The 200 V plug on a hosed servo motor needs an outer shell, 50,000 a year. Heights count from its rim, x right and y rearward from its centre. A floor plate, 25.4 x 19.4 x 1.5 mm, lies flush in the rim, with a gate mark on its front edge at x = 5.5. On the plate stands a cable cradle, 12.2 mm wide, from y = -7.6 to -2.1 and 10.4 high. Four contacts at y = 6.7 and x = -8.5, -3.1, 2.3 and 8.5 have 3.6 mm collars that end at 3.1 mm; when pins enter, they may rise only 0.3 mm. The 7 mm cable leaves forward at 7.2 mm through a rubber bush, 9.2 mm across, which a 9 mm hole must squeeze. Two M2 screws at (±11, -2.5) act through 3.2 mm steel spacers, whose 4.4 mm flanges bear down at 7.2 mm. The top may reach 21 mm.

The shell insulates live parts and has many inside features, so it is moulded in flame-retardant PBT-GF30, parted at the rim, with one slide for the cable's hole.

It measures 28 x 22 x 14.7 mm with walls of 1.6 mm. Beside the cable the body drops to two ears 7.2 mm high, where the spacers' flanges bear; short screws then do, with their heads below the top. The nose between the ears is 16 mm wide and clears the cradle by about 0.3 mm each side.

Inside, a column of 5.2 mm round each 3.3 mm spacer hole stiffens the ear. Four ribs, 1 mm wide, stand on the rear wall and end at 3.4 mm. They overlap the collars by 0.8 mm and stop the contacts from rising.

The rim is rebated 1.5 mm deep, so its ledge backs the floor plate. A small pocket takes the plate's gate mark. Inside corners are round, 0.8 mm between walls and 0.4 mm at the ribs' roots.

The part in build123d (millimetres):

```python
"""Power hood."""

from build123d import *

MOULD_DRAFT = 1
WALL_R, RIB_R = 0.8, 0.4  # inside corners of mouldings: between walls, and at the roots of ribs and columns
GATE_ROOM = 0.5  # left free before a gate for its vestige
HOOD_WALL, HOOD_RIM, INSIDE_R, INSERT_T, INSERT_PLAY, COLUMN_D = 1.6, 1.2, 0.6, 1.5, 0.1, 5.2
SPACER_HOLE = 3.3
POWER_PLUG = (28, 22, 14.7)
POWER_PLUG_R = 2
EAR_H, EAR_END, NOSE_W, NOSE_BEVEL, POWER_TOP_R, POWER_SHOULDER_R = 7.2, 2.5, 16, 2.3, 0.8, 5.8
EAR_CORNER_R = 1
POWER_SCREWS = [(-11, -2.5), (11, -2.5)]
POWER_OUTLET = (0, 7.2)
POWER_BUSH = (9, 3.3)
POWER_SOCKET_Y = 6.7
POWER_WAYS = [(-8.5, 0), (-3.1, 0), (2.3, 0), (8.5, 0)]  # U, V, W, earth
TOWER_H = 2.6
CONTACT_COLLAR_T = 0.5
CONTACT_LIFT = 0.3
KEEPER_W, KEEPER_AT = 1, 1  # width of the rib over each contact, and its distance behind the contact's axis
POWER_CONTACT_END = TOWER_H + CONTACT_COLLAR_T
GATE_AT, GATE_POCKET_W = 5.5, 3  # an insert's gate lies that far off its middle, and faces a pocket in the hood's rim
POWER_INSERT_GATE = (GATE_AT, HOOD_RIM + INSERT_PLAY - POWER_PLUG[1] / 2)
BOTTOM = (Align.CENTER, Align.CENTER, Align.MIN)


def level(shape, z):
    """The edges of a shape that lie flat at height z."""
    return shape.edges().filter_by(lambda e: abs(e.bounding_box().min.Z - z) + abs(e.bounding_box().max.Z - z) < 1e-3)


def creases(shape, *floors):
    """The edges of a shape where two faces meet at an angle, but for those that lie flat at these heights."""
    flat, normals = {edge for z in floors for edge in level(shape, z)}, {}
    for face in shape.faces():
        for edge in face.edges():
            normals.setdefault(edge, []).append(face.normal_at(edge @ 0.5))
    return [edge for edge, sides in normals.items() if edge not in flat and sides[0].get_angle(sides[-1]) > 20]


def drafted(face, height, angle):
    """A face drawn along its normal, its sides leaning in by the angle."""
    with BuildPart() as prism:
        extrude(face, amount=height)
        draft([side for side in prism.faces() if abs(side.normal_at().Z) < 0.5], Plane(face), angle)
    return prism.part


def outlet_plane(plug, outlet):
    """A plane in a hood's front, about its cable, facing forward."""
    return Plane((outlet[0], -plug[1] / 2, outlet[1]), x_dir=(1, 0, 0), z_dir=(0, -1, 0))


def insert_outline(plug, play=0):
    """The rebate in a hood's rim, whose ledge backs the insert, which is the plug's floor plate."""
    with BuildSketch() as outline:
        RectangleRounded(plug[0] - 2 * (HOOD_RIM + play), plug[1] - 2 * (HOOD_RIM + play), HOOD_RIM - play)
    return outline.sketch


def insert_rebate(plug, gate):
    """The room for the insert in a hood's rim, with a pocket for the vestige of its gate."""
    with BuildPart() as rebate:
        add(drafted(insert_outline(plug).face(), INSERT_T, MOULD_DRAFT))
        with BuildSketch():
            with Locations(gate):
                RectangleRounded(GATE_POCKET_W, 2 * GATE_ROOM, RIB_R)
        extrude(amount=INSERT_T, taper=MOULD_DRAFT)
    return rebate.part


def ear_cut(side, wall):
    """The room over one ear of the power hood, grown by that wall, with round roots and the bevel of the nose."""
    width, length, height = POWER_PLUG
    top = height - wall
    with BuildPart() as room:
        for z, grow in ((EAR_H - wall, 0), (top - NOSE_BEVEL, 0.1), (top + 0.5, NOSE_BEVEL + 0.6)):
            with BuildSketch(Plane.XY.offset(z)):
                with Locations((side * (NOSE_W + width) / 2, EAR_END - length / 2)):
                    RectangleRounded(width + 2 * (wall + grow), length + 2 * (wall + grow), EAR_CORNER_R + wall)
        loft(ruled=True)
        fillet(level(room.part, EAR_H - wall), WALL_R + wall / 2)
    return room.part


def power_body(wall=0):
    """The power hood as a solid, that far inside its outer faces: a block with round shoulders, cut down to two ears."""
    width, length, height = POWER_PLUG
    top = height - wall
    with BuildPart() as body:
        with BuildSketch():
            RectangleRounded(width - 2 * wall, length - 2 * wall, max(POWER_PLUG_R - wall, INSIDE_R))
        extrude(amount=top, taper=MOULD_DRAFT)
        if not wall:
            fillet(level(body.part, top), POWER_TOP_R)
        with BuildSketch(Plane.XZ):
            RectangleRounded(width - 2 * wall + 0.1, 2 * top + 0.1, POWER_SHOULDER_R - wall)
        extrude(amount=length, both=True, mode=Mode.INTERSECT)
        add([ear_cut(side, wall) for side in (-1, 1)], mode=Mode.SUBTRACT)
    return body.part


def power_room():
    """The inside of the power hood, its corners round: two columns carry the spacers, and a rib on the rear wall keeps each contact down."""
    width, length, height = POWER_PLUG
    keeper_foot = POWER_CONTACT_END + CONTACT_LIFT
    with BuildPart() as room:
        with BuildSketch():
            Rectangle(width - 2 * HOOD_WALL, length - 2 * HOOD_WALL)
        extrude(amount=height - HOOD_WALL, taper=MOULD_DRAFT)
        fillet(level(room.part, height - HOOD_WALL).filter_by(Axis.Y), POWER_SHOULDER_R - HOOD_WALL)
        add([ear_cut(side, HOOD_WALL) for side in (-1, 1)], mode=Mode.SUBTRACT)
        fillet(creases(room.part, 0), WALL_R)
        with BuildSketch(Plane.XY.offset(keeper_foot)):
            with Locations((0, POWER_SOCKET_Y + KEEPER_AT)), Locations(*POWER_WAYS):
                RectangleRounded(KEEPER_W, 2 * HOOD_WALL, RIB_R, align=(Align.CENTER, Align.MIN))
        extrude(amount=height, taper=-MOULD_DRAFT / 2, mode=Mode.SUBTRACT)
        with Locations((0, 0, INSERT_T)), Locations(*POWER_SCREWS):
            Cone(COLUMN_D / 2, COLUMN_D / 2 + 0.1, EAR_H - INSERT_T - 0.5, align=BOTTOM, mode=Mode.SUBTRACT)
        fillet(creases(room.part, 0, INSERT_T, keeper_foot), RIB_R)
    return room.part


with BuildPart() as hood:
    add(power_body())
    add(power_room(), mode=Mode.SUBTRACT)
    add(insert_rebate(POWER_PLUG, POWER_INSERT_GATE), mode=Mode.SUBTRACT)
    with Locations(*POWER_SCREWS):
        Hole(SPACER_HOLE / 2)
    with Locations(outlet_plane(POWER_PLUG, POWER_OUTLET)):
        Hole(POWER_BUSH[0] / 2, 3)

result = hood.part
```
